- Fixed axle for a plastic gear in a small gearbox. One design serves two positions: 400,000 a year.
- Datum: floor of the blind seat in the PP rear housing.
- Rear seats are 7.4 and 11.0 mm deep. The opposite seats, in the PP front housing, start at 18.9 and 31.6 mm; both end at 37.1 mm.
- Seats and gear bores are sized from the pin: press fit behind, slip fit in front, 0.2 mm running clearance in the gear.
- Worst load, in the deeper rear seat: 277 N at 24.7 mm and 96 N at 14.2 mm, both sideways.
- Keep mean pressure in the front seat under 10 MPa.
- The gear turns at up to 2,290 rpm, greased. The pin itself must not turn.

The two loads put about 200 N on the front seat. With chamfers taken off, some 4.1 mm of that seat bears. A 4 mm pin would press at 12 MPa and a 5 mm pin at 9.8 MPa, so it is 5 mm across.

Bending is then easy. From the larger load to the middle of the bearing length is 9.35 mm: 200 N × 9.35 mm = 1,870 N mm, on a section modulus of 12.3 mm³, is about 152 MPa. C45 carries that without heat treatment.

The length is 36.5 mm. It bottoms in the rear seat and leaves 0.6 mm at the front, so the housing closes on its seam and not on the pin. Both positions have the same distance between seat floors, so one length serves.

The blank is cut from drawn wire and chamfered 0.4 mm at both ends in one blow. A straight knurl over 4 mm at the rear end stops the pin turning in its seat. The rest is ground, because the gear runs on it.

CAD program (CadQuery, mm):

```python
"""Gear pin. Ground steel. Its rear end is at z = 0. The straight knurl over the first 4 mm is not modelled; it bites into the rear housing, so that the pin can't turn and melt its seat"""

import cadquery as cq

LEAD_IN = 0.4
PIN_D = 5
PIN_L = 36.5

pin = (
    cq.Workplane("XY")
    .circle(PIN_D / 2)
    .extrude(PIN_L)
    .edges("%CIRCLE")
    .chamfer(LEAD_IN)
)

result = pin
```
